A carbon brush, 20 × 32 and 45 long, takes current from the back of a turning steel wheel on a rail cart and needs a guide. The guide stands on a flat insulating pad, and the wheel's face is 80 from that pad; a coil spring of 18 diameter pushes the brush from behind. On the way it passes a 46 × 76 opening in a steel web of the frame, which it must not touch, as it is live. The wheel wobbles by a few millimetres and the brush may wear by 12; carbon dust is everywhere. 240 are needed yearly.

A brush that tilts will jam, so its guide should be long and smooth. I make it 74 long, which stops 6 short of the wheel. A new brush is held over 39 of its length, and after 12 of wear still over 27.

It is sawn brass bar: it does not rust onto the brush, and it machines easily. The inside is milled out and then broached to 20.3 × 32.3, which gives square corners and 0.3 of play. The same passage houses the spring.

Outside it measures 30 × 60, so 8 of air remains all round in the web's opening. The side walls are just under 5. Above and below the passage they are nearly 14, thick enough for two M6 threads, 17 deep and 46 apart, which take screws through the pad.

The model, in CadQuery:

```python
"""Brush guide."""

import cadquery as cq

BRUSH_W = 20
BRUSH_H = 32
BRUSH_PLAY = 0.3
GUIDE_W = 30
GUIDE_H = 60
GUIDE_L = 74
GUIDE_PITCH = 46
GUIDE_TAP_DEPTH = 17

guide = (
    cq.Workplane("XY")
    .rect(GUIDE_W, GUIDE_H)
    .rect(BRUSH_W + BRUSH_PLAY, BRUSH_H + BRUSH_PLAY)
    .extrude(GUIDE_L)
    .faces("<Z")
    .workplane(origin=(0, 0, 0))
    .rarray(1, GUIDE_PITCH, 1, 2)
    .hole(6, GUIDE_TAP_DEPTH)
)

result = guide
```
